- Holds two encoder read heads, a brake solenoid and a small bearing inside a robot joint, and leads 5 W from a circuit board to the housing.
- Datum: joint axis; 0° is x.
- Stands on three posts with M3 threads, 44 mm out at 90°, 210° and 330°.
- Two 2 mm pins in the posts, at (−5, 44) and (−40.6, −17.7) mm, 2.5 mm proud.
- Bearing: 23 mm outside, on the axis.
- Solenoid: M8 × 0.75 nose, 44 mm out at 150°.
- Heads, 2.5 mm thick: two M2 × 5 screws each, 12 mm apart, 23 mm out; one above at 90°, one below at 330°.
- Two heat studs with 5.03 mm press pins, 30 mm out at 225° and 315°.
- Room: 54 mm radius, less four 7.5 mm posts, 51 mm out at 45°, 135°, 225° and 315°.
- 15,000 a year.

The plate must conduct heat, hold threads and keep the heads true to the bearing. I stamp the blank from 3 mm 5052-H32 sheet, then ream, slot and tap it on the mill in one set-up, so that the holes agree with each other.

The outline is a kite with 6.5 mm radii round the three posts and the solenoid. It reaches 50.5 mm from the axis, and its straight sides pass the four obstructing posts. A full disc of that radius would hit them.

Three millimetres give the solenoid's fine thread four turns, and the M2 screws reach 2.5 mm in. The bearing presses into a 22.99 mm hole.

One pin enters a 2.02 mm round hole and places the plate. The other enters a slot, 2.02 by 2.62 mm, that points at the first. It stops the plate turning, yet lets the pins' distance be 0.3 mm off either way. Two round holes could jam.

CAD program (build123d, mm):

```python
"""Encoder plate arm."""

import math
from functools import cache
from build123d import *

CLEAR = {2: 2.4, 3: 3.4, 4: 4.5, 5: 5.5, 8: 8.5}
BEARING_FIT = 0.01
SOLENOID_NOSE = 8
PLATE_THICK = 3
PLATE_EDGE = 6.5
HEAD_SCREWS = 12
POST_ANGLES = (90, 210, 330)
BRAKE_ANGLE = 150
POST_SPREAD = (5, -5, 0)
PLATE_PIN_D = 2
PLATE_PIN_PLAY = 0.02
PLATE_SLOT = 0.6  # the second dowel's slot is so much longer than wide
HEAT_CIRCLE = 60
HEAT_ANGLES = (225, 315)
HEAT_SPIGOT = 5
MOTOR_HEAD_ANGLE = 330
OUTPUT_HEAD_ANGLE = 90


class Sizes:
    def __init__(self, **sizes):
        vars(self).update(sizes)


ARM_SET = Sizes(name="arm", shaft=25, flat=11.5, bore=20, tube=17, tube_bearing=(17, 23, 4), hub=9, posts=44, ring=39, board=96, wire=3, drop=56,
                clutch=6.8, star_hub=34, spoke=8, washer=32, washer_thick=1, lining=0.8,
                inner_socket=25.5, outer_socket=28.5, phase_socket=37.5, tie=5.2, bus_plug=(8, 10.2, 5.2), phase_plug=(8, 20.5, 8.4), contact=9,
                bearing=(30, 42, 7), seal=(35, 52, 7), circlip=(23.9, 1.2, 3, 4.4, 2, 4.2), encoder_sockets=(19, 32))


def slope(degrees):
    return math.tan(math.radians(degrees))


def polar(radius, degrees, *z):
    return (radius * math.cos(math.radians(degrees)), radius * math.sin(math.radians(degrees)), *z)


def circle_of(diameter, angles, z):
    return [polar(diameter / 2, a, z) for a in angles]


def corners(outline):
    """An outline whose corners may carry a third number, a chamfer or (negative) a radius, as (x, y, radius of the arc that leads there; positive turns left)."""
    path = []
    for before, (x, y, *size), after in zip(outline[-1:] + outline[:-1], outline, outline[1:] + outline[:1]):
        if not size:
            path.append((x, y, 0))
            continue
        here = Vector(x, y)
        back, on = (Vector(*before[:2]) - here).normalized(), (Vector(*after[:2]) - here).normalized()
        radius = max(-size[0], 0)
        reach = radius / slope(back.get_angle(on) / 2) if radius else size[0]
        a, b = here + back * reach, here + on * reach
        path += [(a.X, a.Y, 0), (b.X, b.Y, math.copysign(radius, on.cross(back).Z))]
    return path


def outline_sketch(outline, plane=Plane.XZ):
    path = corners(outline)
    with BuildSketch(plane) as sketch:
        with BuildLine():
            for a, b in zip(path[-1:] + path[:-1], path):
                RadiusArc(a[:2], b[:2], -b[2]) if b[2] else Line(a[:2], b[:2])
        make_face()
    return sketch.sketch


def post_places(s, z, share):
    """On each post of the encoder plate, so far from its thread toward its other end."""
    return [Rot(0, 0, a) * Pos(s.posts, share * spread, z) for a, spread in zip(POST_ANGLES, POST_SPREAD)]


def plate_pins(s, z):
    return post_places(s, z, 1)[:2]


def plate_slot(s):
    """A frame on the second dowel whose x points at the first: the first places the plate, and the second only clocks it."""
    first, second = (place.position for place in plate_pins(s, 0))
    return Location(Plane(second, x_dir=first - second, z_dir=(0, 0, 1)))


def encoder_plate_outline(s):
    """A kite whose rounded corners lie round the three posts and the solenoid."""
    centres = [Vector(polar(s.posts, a)) for a in sorted((*POST_ANGLES, BRAKE_ANGLE))]
    outline = []
    for before, here, after in zip(centres[-1:] + centres[:-1], centres, centres[1:] + centres[:1]):
        a, b = (here - before).normalized(), (here - after).normalized()
        corner = here + (a + b) * (PLATE_EDGE / a.cross(b).length)
        outline.append((corner.X, corner.Y, -PLATE_EDGE))
    return outline


def head_screws(s, angle=0):
    return [(Rot(0, 0, angle) * Pos(s.ring / 2 + 3.5, side * HEAD_SCREWS / 2)).position for side in (-1, 1)]


@cache
def make_encoder_plate(s):
    with BuildPart() as plate:
        extrude(outline_sketch(encoder_plate_outline(s), Plane.XY), PLATE_THICK)
        Hole((s.tube_bearing[1] - BEARING_FIT) / 2)
        with Locations(plate_pins(s, 0)[0]):
            Hole((PLATE_PIN_D + PLATE_PIN_PLAY) / 2)
        with BuildSketch(Plane(plate_slot(s))):
            SlotCenterToCenter(PLATE_SLOT, PLATE_PIN_D + PLATE_PIN_PLAY)
        extrude(amount=PLATE_THICK, mode=Mode.SUBTRACT)
        if s is ARM_SET:
            with Locations(*circle_of(HEAT_CIRCLE, HEAT_ANGLES, 0)):
                Hole(HEAT_SPIGOT / 2)
        with Locations(*circle_of(2 * s.posts, POST_ANGLES, 0)):
            Hole(CLEAR[3] / 2)
        with Locations(polar(s.posts, BRAKE_ANGLE, 0)):
            Hole(SOLENOID_NOSE / 2)
        with Locations(*head_screws(s, MOTOR_HEAD_ANGLE), *head_screws(s, OUTPUT_HEAD_ANGLE)):
            Hole(1)
    return plate.part


result = make_encoder_plate(ARM_SET)
```
